Pulses from a driver pin have to reach the gate of a brake chip on the far side of an inverter's card. Design the track between the two bond wires. Positions are in mm from the module's centre.

The gate is at (45.25, -10.5). The pin's bonding place is at (26.7, 24.4). Between them, four other signal tracks stand side by side from x = 35.75 to 45.75, y = 5.5 to 15. Power copper lies left of x = 32, below y = 1.5, above y = 17 and right of x = 46.75.

The track lies on alumina under gel. Gaps to other copper must be 0.9 at least, and each piece is placed within 0.05. Our press tools blank nothing narrower than 1.75. Bonds should end well inside the track. The current is negligible. 100,000 a year.

A single wire from pin to gate would be nearly 40 mm long and would cross the other signals. An L-shaped track goes round them instead.

One limb runs up the left side of the four tracks, from y = 2.5 to 16, where the pin's wire lands after 12 mm. The other runs beneath them to x = 45.75, almost straight above the gate, which a 13.9 mm wire reaches. Both wires end about 1 mm from the track's ends.

The current sets no width, so the track is 1.75 mm wide, the least that the press tool allows. That leaves at least the 1 mm on each side that 0.9 mm and two placing errors require.

It is blanked from 0.3 mm oxygen-free copper, which suits brazing, with 0.3 mm corner radii.

The part in build123d (millimetres):

```python
"""Brake gate track."""

from build123d import *

FOIL_T = 0.3
FOIL_R = 0.3
TRACK_W = 1.75
LANE_X = 33
BYPASS_Y = 2.5
BRAKE_TRACK = [(LANE_X, BYPASS_Y), (45.75, BYPASS_Y), (45.75, BYPASS_Y + TRACK_W), (LANE_X + TRACK_W, BYPASS_Y + TRACK_W),
               (LANE_X + TRACK_W, 16), (LANE_X, 16)]
outline = BRAKE_TRACK

with BuildPart() as island:
    with BuildSketch() as plan:
        Polygon(*outline, align=None)
        fillet(plan.vertices(), FOIL_R)
    extrude(amount=FOIL_T)

result = island.part
```
